This block joins a field gantry's vertical lift rod to the bearings of its swinging boom. From the swing axis, with y to the rear and z up from the block's underside: the lift rod stands at y 33, is 20 mm in diameter and has a 6.4 mm fore-and-aft cross hole 12 mm from its lower end. Two 6901 ball bearings (12 x 24 x 6 mm) lie on the swing axis, 12 mm apart face to face, with a 15 mm boom pivot entering from below and a screw head 4 mm high above the upper one. The boom brings up to 12 N m of tilting moment, and the whole load on the rod is about 43 N. The room runs from y -28 to 61 and is 38 mm high; keys reach it only from the rear. The carriage's timber top block lies over this block in that room and is glued to it ahead of y 32. One a year.

The boom's moment puts 12,000 / 18 = 667 N on each bearing, and any tilt is magnified at the boom's end. I therefore hold bearings and rod in one piece of 6061 aluminium, 40 x 69 x 30 mm, sawn from flat bar. Both seats are bored in one set-up, which keeps them parallel.

Each bore stops at a 1.5 mm lip underneath: one supports the lower bearing, the other sets the rod's height. The bearing bore is 23.99 mm, a light press on the outer rings. At 30 mm high, the block also covers the screw head above the bearings.

A 2 mm slit from the rod's bore to one side lets an M5 screw pinch the rod. An M6 screw through the rod's cross hole holds the load even if the pinch slips. Both go in from the rear. The M6 thread breaks out between the two bearings, where it touches neither.

The part in CadQuery (millimetres):

```python
"""Pivot block. Clamps the lift rod and houses both swing bearings, so that no wood lies between the rod and the boom."""

import cadquery as cq

ROD_D = 20
SLIT = 2
EYE_IN = 12
SWING_Y = -33
PIVOT_BLOCK_SIZE, PIVOT_BLOCK_NOSE, LIP, LIP_WIDTH, LEAD_IN, ROD_PINCH_X = (40, 69, 30), 16, 1.5, 1.5, 0.5, 15
BEARING_D = 24
BEARING_SEAT_D = BEARING_D - 0.01
CLEARANCE = {5: 5.5, 6: 6.6}
PITCH = {5: 0.8, 6: 1}

PIVOT_BLOCK_BACK = PIVOT_BLOCK_SIZE[1] - PIVOT_BLOCK_NOSE
EYE_SCREW = (0, PIVOT_BLOCK_BACK, LIP + EYE_IN)
ROD_PINCH = (ROD_PINCH_X, PIVOT_BLOCK_BACK, PIVOT_BLOCK_SIZE[2] / 2)
JAW = PIVOT_BLOCK_BACK + SWING_Y


def drill(at, d, depth):
    """A drilled hole with its point, running from `at` towards -Y."""
    r = d / 2
    return (
        cq.Workplane("XY", origin=at)
        .polyline([(0, 0), (r, 0), (r, -depth), (0, -depth - 0.6 * r)])
        .close()
        .revolve(360, (0, 0), (0, 1))
    )


def core_hole(at, d, depth):
    """What the tap drill leaves, three pitches deeper than the thread."""
    return drill(at, d - PITCH[d], depth + 3 * PITCH[d])


def barrel(at, d, depth):
    return cq.Workplane("XZ", origin=at).circle(d / 2).extrude(depth)


width, length, height = PIVOT_BLOCK_SIZE
part = cq.Workplane("XY").box(width, length, height, centered=(True, True, False))
part = part.translate((0, length / 2 - PIVOT_BLOCK_NOSE, 0))

for d, seat, y in ((BEARING_D, BEARING_SEAT_D, 0), (ROD_D, ROD_D, -SWING_Y)):
    part = (
        part.faces(">Z")
        .workplane(origin=(0, y, height))
        .cboreHole(d - 2 * LIP_WIDTH, seat, height - LIP)
    )
part = part.faces(">Z").edges("%CIRCLE").chamfer(LEAD_IN)

slit = cq.Workplane("XY", origin=(0, -SWING_Y, 0)).box(width / 2, SLIT, height, centered=(False, True, False))
part = part.cut(slit)

for screw, d, depth in ((EYE_SCREW, 6, 45), (ROD_PINCH, 5, 33)):
    part = (
        part.cut(drill(screw, CLEARANCE[d], JAW))
        .cut(core_hole(screw, d, depth))
        .cut(barrel(screw, d, depth))
    )

result = part
```
